The moving head of a desktop dispensing robot needs a cover over its back, top and front, 400 a year, light and easy to wipe clean of adhesive. From the lower edge of its back (y = 0 at the outside, z = 0), the frame inside offers M3 threads at the back at x = ±10, z = 5 and x = 0, z = 133, and at the front, on a face at y = 167.5, at x = ±33, z = -133; side panels close it, 80 mm apart outside. A motor 42 mm square stands on an axis at y = 144 up to z = 126, with a 36 mm brake on it up to z = 152, a 20 mm cable gland enters the back at z = 111, and two tool arms, 8 mm thick at x = ±22, pass through the front and sweep from z = -89 to -1.

One strip of sheet can run up the back, over the top and down the front, so no seam runs across the hood where adhesive could collect. I use 1.5 mm 5052-H32, laser cut flat, folded at the back and rolled over the top. At 400 a year a moulding tool would not pay.

The top stays flat as far as y = 55 mm, then curves down at a radius of 250 mm and turns into the front at 13.5 mm. The brake's upper front edge settles that corner: it clears the inside by about 1 mm. The front's outside stands at y = 169, and its inside is 2.5 mm ahead of the motor.

Two slots, each 10 x 98 mm, give the arms 1 mm at each side and 5 mm beyond each end of their stroke. Two slots instead of one window keep a strip of metal between them. The back ends at z = 0, while the front runs on down to its lower screws.

The part in build123d (millimetres):

```python
"""Hood."""

import math
from build123d import *

UP = (0, 0, 1)
RIGHT = (1, 0, 0)
FRONT = (0, 1, 0)
BACK = (0, -1, 0)
SIDES = (-1, 1)
CUT = Mode.SUBTRACT
CLEAR = {2: 2.4, 3: 3.4, 4: 4.5, 6: 6.6}
SHEET, BEND_R = 1.5, 1.5
BEAM_Z = 323
BEAM_D = 133
RIB_T = 8
HEAD_W, HEAD_H, HEAD_D, HEAD_Y, HEAD_Z = 80, 178, 169, 60, 398
CROWN_FLAT, CROWN_R, CROWN_ANGLE, BROW_R = 55, 250, 20, 13.5
GLAND_Z = 509
GLAND_D = 20
BAR_Z = 531
HOOD_SCREW_X = 10
SKIRT_Z = 258
HOOD_SLOT_Z = (304, 402)
HOOD_FRONT_SCREW_X = 33
SKIRT_Y = BEAM_D + 25  # a step in the rear edge of the side panels, which share the hood's outline; it leaves no mark on the hood
APRON_Y, APRON_Z = BEAM_D + 2, BEAM_Z + 10  # likewise
ANGLE_T = 10
Z_FIXED_Z = 425
HEAD_FLOOR_AT = -160
SLIDE_W = 52
WALL_X = (SLIDE_W - RIB_T) / 2


def place(point, normal=UP, x_dir=None):
    """A place whose z points along the normal."""
    return Location(Plane(point, x_dir=x_dir, z_dir=normal))


def pair(at, pitch):
    """Two places, side by side along x."""
    return [(at[0] + s * pitch / 2, at[1]) for s in SIDES]


def about(size, middle=0):
    return middle - size / 2, middle + size / 2


def drilled(d, depth, face, points):
    """Holes into the face that looks this way."""
    with Locations(*[place(p, face) for p in points]):
        Cylinder(d / 2, depth, align=(Align.CENTER, Align.CENTER, Align.MAX), mode=CUT)


def along_x(section, x0, x1, mode=Mode.ADD):
    """A section in (y, z), extruded from x0 to x1."""
    extrude(Plane.YZ.offset(x0) * section, x1 - x0, dir=RIGHT, mode=mode)


def outline(*points, mode=Mode.ADD):
    """A polygon through the points as they stand."""
    turn = sum(a[0] * b[1] - b[0] * a[1] for a, b in zip(points, points[1:] + points[:1]))
    Polygon(*(points if turn > 0 else points[::-1]), align=None, mode=mode)


CROWN_SIN, CROWN_COS = math.sin(math.radians(CROWN_ANGLE)), math.cos(math.radians(CROWN_ANGLE))
CROWN_STRAIGHT = (HEAD_D - CROWN_FLAT - CROWN_R * CROWN_SIN - BROW_R * (1 - CROWN_SIN)) / CROWN_COS


def hood_outline(inset):
    """The head seen from the side, in (y, z)."""
    bend, low, step, skirt, apron = BEND_R + SHEET, SKIRT_Z - HEAD_Z, APRON_Z - HEAD_Z, SKIRT_Y - HEAD_Y, APRON_Y - HEAD_Y
    with BuildSketch() as shape:
        with BuildLine():
            back = Line((inset, low), (inset, HEAD_H - bend))
            corner = JernArc(back @ 1, back % 1, bend - inset, -90)
            flat = Line(corner @ 1, (CROWN_FLAT, HEAD_H - inset))
            crown = JernArc(flat @ 1, flat % 1, CROWN_R - inset, -CROWN_ANGLE)
            straight = Line(crown @ 1, crown @ 1 + (crown % 1) * CROWN_STRAIGHT)
            brow = JernArc(straight @ 1, straight % 1, BROW_R - inset, CROWN_ANGLE - 90)
            Polyline(brow @ 1, (HEAD_D - inset, low), back @ 0)
        make_face()
        outline((0, low), (skirt, low), (skirt, step), (apron, step), (apron, 0), (0, 0), mode=CUT)
    return shape.sketch


HOOD_REAR_SCREWS = [*pair((0, ANGLE_T / 2), 2 * HOOD_SCREW_X), (0, BAR_Z - HEAD_Z)]
HOOD_FRONT_SCREWS = pair((0, Z_FIXED_Z + HEAD_FLOOR_AT - HEAD_Z), 2 * HOOD_FRONT_SCREW_X)

with BuildPart() as hood:
    along_x(hood_outline(0), *about(HEAD_W))
    along_x(hood_outline(SHEET), *about(HEAD_W), CUT)
    drilled(GLAND_D + 0.5, SHEET, BACK, [(0, 0, GLAND_Z - HEAD_Z)])
    drilled(CLEAR[3], SHEET, BACK, [(x, 0, z) for x, z in HOOD_REAR_SCREWS])
    drilled(CLEAR[3], SHEET, FRONT, [(x, HEAD_D, z) for x, z in HOOD_FRONT_SCREWS])
    with BuildSketch(Plane.XZ.offset(-HEAD_D)), Locations(*pair((0, sum(HOOD_SLOT_Z) / 2 - HEAD_Z), 2 * WALL_X)):
        RectangleRounded(RIB_T + 2, HOOD_SLOT_Z[1] - HOOD_SLOT_Z[0], 2)
    extrude(amount=SHEET, mode=CUT)

result = hood.part
```
